- Joins a folding rotor arm to the aircraft's frame. Datum: the face where the arm butts, on the arm's axis; x outward, z up, in mm.
- Frame: two 2 mm plates, their inner faces at z = ±20, with 3.4 holes at x = −28, −50, −72 and y = ±17. The lower one also has 3.1 holes at (−39, 17) and (−61, −17) for 3 mm dowels, 6 long.
- Arm: folds down 86° on a 4 mm pin along y at x = 6, z = −13. Its fork is 14.2 wide and 11 deep, its top notch 8.2 wide and 4.3 deep, its flange 38.2 across.
- A hand-turned collar with an M40 × 1.5 thread, 17 long, locks the raised arm.
- Three leads and their 16 × 8.4 plug pass through the middle.
- Load: 142 N upward at x = 412. When folded, it stops the arm against 100 N at the rotor.
- Rain and dust. 800 a year.

The block turns 59 N m at the butting face into forces in two plates. I make it in 7075, turned for the ring and milled for the rest.

The ring carries 13 mm of M40 × 1.5 thread. Behind it, the relief groove is the ring's weakest section. Taken as a plain tube, 37.6 mm outside and 32 inside: 142 N × 430 mm / 2,480 mm³ is about 25 MPa. The bore passes the plug, with a flat floor above the pivot.

A 14 mm lug takes the pin with 2.9 mm of metal round it. Its underside slopes by 5° and stops the folded arm. An 8 mm tab at the top centres the raised arm.

The rear is a 40 mm square with two 6 mm side walls, open at the back for the leads. Each wall has two windows to save mass, and the M3 threads stand in the solid ribs beside them. Two blind holes in the underside hold the dowels.

CAD program (FreeCAD, mm):

```python
"""Hinge block."""

import math

import FreeCAD as App
import Part
from FreeCAD import Vector

PIVOT_X, PIVOT_Z = 6, -13
TAP_DRILL = {2.5: 2.05, 3: 2.5, 4: 3.3}
TAP_DEPTH, TAP_SPARE = 7, 2
LEAD_IN = 0.5
PLATE_T, PLATE_GAP = 2, 40
BLOCK_L, BLOCK_WALL, BLOCK_SHOULDER, BLOCK_CONE, BLOCK_FRONT, BLOCK_FILLET = 75, 6, 18, 6, 26, 6.5
BLOCK_CONE_DS = (41, 58)
BLOCK_SCREW_XS, BLOCK_SCREW_Y = (-28, -50, -72), 17
BLOCK_WINDOW_XS, BLOCK_WINDOW = (-39, -61), (16, 26, 3.5)
DOWEL_D = 3
DOWEL_L = 6
BLOCK_DOWELS = [(-39, BLOCK_SCREW_Y), (-61, -BLOCK_SCREW_Y)]
RING_D = 40
RING_THREAD_L = 13
RING_RELIEF_D = 37.6
RING_BORE = 32
LUG_W, LUG_R, LUG_SLOPE, LUG_RELIEF_R = 14, 4.9, 5, 3  # as a stop it bears 100 N on the hanging pod; the arm is lowered by hand
TAB_W = 8
TAB_L = 4
PIVOT_D = 4
FLANGE_D = 38.2
BLOCK_SCREWS = [(x, side * BLOCK_SCREW_Y) for x in BLOCK_SCREW_XS for side in (1, -1)]


def half_section(points):
    """The half section of a round piece, to be revolved."""
    corners = [Vector(x, y, 0) for x, y in points]
    return Part.Face(Part.makePolygon(corners + corners[:1]))


def bore(places, d, depth):
    """Round holes that start at each place and run along its direction."""
    return [Part.makeCylinder(d / 2, depth, point, direction) for point, direction in places]


def lead_in(places, d, size=LEAD_IN):
    """A chamfer at the mouth of each bore."""
    return [Part.makeCone(d / 2 + size, d / 2 - size, 2 * size, point, direction) for point, direction in places]


def tapped(places, d, depth=TAP_DEPTH):
    return bore(places, d, depth) + bore(places, TAP_DRILL[d], depth + TAP_SPARE)


def on_top(points, z):
    return [(Vector(x, y, z), Vector(0, 0, -1)) for x, y in points]


def underneath(points, z):
    return [(Vector(x, y, z), Vector(0, 0, 1)) for x, y in points]


def polar(r, angle):
    """A vector in the XZ plane."""
    return Vector(r * math.cos(math.radians(angle)), 0, r * math.sin(math.radians(angle)))


def rounded(box, r):
    """A box with its four longest edges rounded."""
    longest = max(e.Length for e in box.Edges)
    return box.makeFillet(r, [e for e in box.Edges if e.Length > longest - 0.01])


def lug_relief():
    """What is cut from the lug: its nose is round, and its sloping underside stops the folded arm."""
    reach = PIVOT_X + LUG_R
    pivot = Vector(PIVOT_X, 0, PIVOT_Z)
    nose_start = pivot + Vector(0, 0, LUG_R)
    nose_end = pivot + polar(LUG_R, LUG_SLOPE - 90)
    slope_end = nose_end + polar(PIVOT_X + 1, 180 + LUG_SLOPE)
    centre = slope_end + polar(LUG_RELIEF_R, LUG_SLOPE - 90)
    relief_end = centre + polar(LUG_RELIEF_R, 180 + LUG_SLOPE)
    low = Vector(2 * reach, 0, relief_end.z)
    high = Vector(2 * reach, 0, nose_start.z)
    edges = [
        Part.Arc(nose_start, pivot + polar(LUG_R, LUG_SLOPE / 2), nose_end).toShape(),
        Part.LineSegment(nose_end, slope_end).toShape(),
        Part.Arc(slope_end, centre + polar(LUG_RELIEF_R, 135 + LUG_SLOPE), relief_end).toShape(),
        Part.LineSegment(relief_end, low).toShape(),
        Part.LineSegment(low, high).toShape(),
        Part.LineSegment(high, nose_start).toShape(),
    ]
    return Part.Face(Part.Wire(edges))


def cable_way(x, r=5.5):
    """The section of the cable way: a circle with a flat floor and rounded corners."""
    floor = PIVOT_Z + LUG_R
    z = floor + r
    y = math.sqrt((RING_BORE / 2 - r) ** 2 - z ** 2)
    end = math.atan2(z, y)
    middle = (end - math.pi / 2) / 2

    def corner(side, angle):
        return Vector(x, side * (y + r * math.cos(angle)), z + r * math.sin(angle))

    right, left = Vector(x, y, floor), Vector(x, -y, floor)
    edges = [
        Part.LineSegment(left, right).toShape(),
        Part.Arc(right, corner(1, middle), corner(1, end)).toShape(),
        Part.Arc(corner(1, end), Vector(x, 0, RING_BORE / 2), corner(-1, end)).toShape(),
        Part.Arc(corner(-1, end), corner(-1, middle), left).toShape(),
    ]
    return Part.Face(Part.Wire(edges))


half, reach, (small, large) = PLATE_GAP / 2, PIVOT_X + LUG_R, BLOCK_CONE_DS
origin, x_axis = Vector(0, 0, 0), Vector(1, 0, 0)

block = Part.makeBox(BLOCK_L - BLOCK_SHOULDER, PLATE_GAP, PLATE_GAP, Vector(-BLOCK_L, -half, -half))
cone = half_section([(-BLOCK_SHOULDER, small / 2), (-BLOCK_SHOULDER, large / 2), (-BLOCK_SHOULDER - BLOCK_CONE, large / 2)])
block = block.cut(cone.revolve(origin, x_axis, 360))
ring = half_section([(reach, 0), (reach, FLANGE_D / 2), (0, FLANGE_D / 2), (-1, RING_D / 2), (-RING_THREAD_L, RING_D / 2), (-RING_THREAD_L, RING_RELIEF_D / 2), (-BLOCK_SHOULDER, RING_RELIEF_D / 2),
                     (-BLOCK_SHOULDER, 0)])
block = block.fuse(ring.revolve(origin, x_axis, 360)).removeSplitter()

# the mouth is cut back to leave the pivot lug and the centring tab
mouth = Part.makeBox(reach, 2 * RING_D, 2 * RING_D, Vector(0, -RING_D, -RING_D))
lug = Part.makeBox(reach, LUG_W, RING_D, Vector(0, -LUG_W / 2, -RING_D))
tab = Part.makeBox(TAB_L, TAB_W, half, Vector(0, -TAB_W / 2, half / 2))
block = block.cut(mouth.cut(lug).cut(tab))

# cable way, with a flat floor over the lug
block = block.cut(cable_way(reach).extrude(Vector(-reach - BLOCK_FRONT - BLOCK_FILLET, 0, 0)))
block = block.cut(lug_relief().translated(Vector(0, -half, 0)).extrude(Vector(0, PLATE_GAP, 0)))
block = block.cut(bore([(Vector(PIVOT_X, half, PIVOT_Z), Vector(0, -1, 0))], PIVOT_D, PLATE_GAP))
block = block.cut(lead_in([(Vector(PIVOT_X, LUG_W / 2, PIVOT_Z), Vector(0, -1, 0))], PIVOT_D))

# two side walls, each with two windows
inner = PLATE_GAP - 2 * BLOCK_WALL
space = Part.makeBox(BLOCK_L, inner, 2 * PLATE_GAP, Vector(-BLOCK_FRONT - BLOCK_L, -inner / 2, -PLATE_GAP))
block = block.cut(rounded(space, BLOCK_FILLET))
window_l, window_h, window_r = BLOCK_WINDOW
for x in BLOCK_WINDOW_XS:
    window = Part.makeBox(window_l, 2 * PLATE_GAP, window_h, Vector(x - window_l / 2, -PLATE_GAP, -window_h / 2))
    block = block.cut(rounded(window, window_r))

block = block.cut(tapped(on_top(BLOCK_SCREWS, half) + underneath(BLOCK_SCREWS, -half), 3))
block = block.cut(bore(underneath(BLOCK_DOWELS, -half), DOWEL_D, DOWEL_L - PLATE_T))
block = block.cut(bore(underneath(BLOCK_DOWELS, -half), DOWEL_D - 0.2, DOWEL_L - PLATE_T + 1))

result = block.removeSplitter()
Part.show(result)
```
